On each leg of a motion platform a belt links a motor to the screw beside it. Design the housing between them: 240 a year.

Datum is the screw's axis, x toward the motor. On top, around the screw, sits a 95 mm square bearing housing with a 59.95 mm pilot, held from inside by four M8 cap screws on a 72 mm square. The motor's axis is at x = 112 and must slide 2 mm each way. It has a 45 mm long shaft, a 95 mm pilot and four M8 on a 115 mm circle, which go into two loose steel strips inside, 98 x 16 x 12 mm. The pulleys under the top are 34 mm high.

A cover with a 3 mm high lip closes the underside and carries the leg: 12 kN push, 10 kN pull.

M4 points, 26 mm above the underside: on both flanks at x = 46, and on the back 12 mm either side of centre.

Room: 115 mm wide, x = -60 to 185.

The leg's whole force passes through this box, so I mill it in one piece from 6061 plate. At 240 a year a casting tool isn't worth it, and the faces would need milling anyway.

It measures 110 x 233 x 48 mm, with an 8 mm roof and a 40 mm deep pocket open below. That leaves 6 mm under the pulleys, enough for the cover's lip, and the motor's shaft ends 3 mm inside the rim.

Around the screw the pocket is 86 mm wide with 6.5 mm corners, which just lets in the 13 mm heads of the M8 screws. The bearing housing then overlaps the walls by 4.5 mm on three sides, so a push goes straight down into them. Around the motor the pocket widens to 104 x 99 mm, so that the strips can slide along.

The motor's pilot and screw holes are slots with 4 mm of travel. Six M5 threads for the cover sit in the thick parts of the wall. A shallow groove runs round the outside.

The part in CadQuery (millimetres):

```python
"""Belt box. Open below; z = 0 is its rim."""

import math
import cadquery as cq

LEAD_IN = 0.5  # chamfer on the hole for the bearing housing's pilot
BOX_W = 110
BOX_NOSE = 178
BOX_H = 48
BOX_CORNER = 4
BOX_ROOF = 8
POCKET_W = 86
MOTOR_POCKET_L = 104
MOTOR_POCKET_W = 99
POCKET_R = 6.5
COVER_SCREWS = [(x, side * y) for x, y in ((-49, 28), (30, 49), (171, 36)) for side in (-1, 1)]
BOX_SEAM, BOX_SEAM_W, BOX_SEAM_DEPTH = 12, 1, 0.5
LEG_CLIP_X, BOX_TAP_H, BOX_TAP_L, BOX_DRILL_L = 46, 26, 7.5, 10  # M4 in the box's walls, for the cables' clip on either flank and the switches' splitter on its back
CENTRES, TENSION = 112, 4  # between the pulleys, for a stock belt of 375; the motor slides TENSION in all
TIE_SQUARE = 72
HOUSING_PILOT_HOLE = 60
MOTOR_BOLTS = 115
MOTOR_PILOT = 95
SPLITTER_HOLES = 24
MOTOR_BOLT = MOTOR_BOLTS / 2 * math.sqrt(0.5)


def octagon(width, corner, nose=None):
    """A square, or one drawn out to x = nose, with its corners cut."""
    half, front = width / 2, nose or width / 2
    side = [(front, half - corner), (front - corner, half), (corner - half, half), (-half, half - corner)]
    return side + [(x, -y) for x, y in side[::-1]]


def grid(length, width=None):
    return [(i * length / 2, j * (width or length) / 2) for i in (-1, 1) for j in (-1, 1)]


MOTOR_HOLES = [(CENTRES + x, y) for x, y in grid(2 * MOTOR_BOLT)]
COVER_TAP_L = 13
BOX_TAPS = [
    cq.Plane(origin=(LEG_CLIP_X, side * BOX_W / 2, BOX_TAP_H), xDir=(1, 0, 0), normal=(0, -side, 0))
    for side in (-1, 1)
] + [
    cq.Plane(origin=(-BOX_W / 2, side * SPLITTER_HOLES / 2, BOX_TAP_H), xDir=(0, 1, 0), normal=(1, 0, 0))
    for side in (-1, 1)
]

back, waist, front = POCKET_W / 2, CENTRES - MOTOR_POCKET_L / 2, CENTRES + MOTOR_POCKET_L / 2
flank = MOTOR_POCKET_W / 2
pocket = (
    cq.Workplane("XY")
    .moveTo(-back, 0)
    .lineTo(-back, back - POCKET_R)
    .radiusArc((-back + POCKET_R, back), POCKET_R)
    .lineTo(waist, back)
    .radiusArc((waist + POCKET_R, flank), POCKET_R)  # takes up the whole step at the waist
    .lineTo(front - POCKET_R, flank)
    .radiusArc((front, flank - POCKET_R), POCKET_R)
    .lineTo(front, 0)
    .mirrorX()
    .extrude(BOX_H - BOX_ROOF)
)

part = cq.Workplane("XY").polyline(octagon(BOX_W, BOX_CORNER, BOX_NOSE)).close().extrude(BOX_H).cut(pocket)

# the bearing housing's pilot
roof = cq.Workplane("XY", origin=(0, 0, BOX_H))
part = part.cut(roof.circle(HOUSING_PILOT_HOLE / 2).extrude(-BOX_ROOF))
part = part.faces(">Z").edges("%CIRCLE").chamfer(LEAD_IN)

# ties, motor pilot and motor bolts
part = (
    part.cut(roof.pushPoints(grid(TIE_SQUARE)).circle(9 / 2).extrude(-BOX_ROOF))
    .cut(roof.pushPoints([(CENTRES, 0)]).slot2D(TENSION + MOTOR_PILOT, MOTOR_PILOT).extrude(-BOX_ROOF))
    .cut(roof.pushPoints(MOTOR_HOLES).slot2D(TENSION + 9, 9).extrude(-BOX_ROOF))
)

# cover screws
rim = cq.Workplane("XY").pushPoints(COVER_SCREWS)
part = part.cut(rim.circle(5 / 2).extrude(COVER_TAP_L)).cut(rim.circle(4.2 / 2).extrude(COVER_TAP_L + 3))

# taps in the walls
for plane in BOX_TAPS:
    part = part.cut(cq.Workplane(plane).circle(4 / 2).extrude(BOX_TAP_L))
    part = part.cut(cq.Workplane(plane).circle(3.3 / 2).extrude(BOX_DRILL_L))

# seam
seam = cq.Workplane("XY", origin=(0, 0, BOX_H - BOX_SEAM)).polyline(octagon(BOX_W, BOX_CORNER, BOX_NOSE)).close()
core = (
    cq.Workplane("XY", origin=(0, 0, BOX_H - BOX_SEAM))
    .polyline(octagon(BOX_W, BOX_CORNER, BOX_NOSE))
    .close()
    .offset2D(-BOX_SEAM_DEPTH)
    .extrude(BOX_SEAM_W)
)
part = part.cut(seam.extrude(BOX_SEAM_W).cut(core))

result = part
```
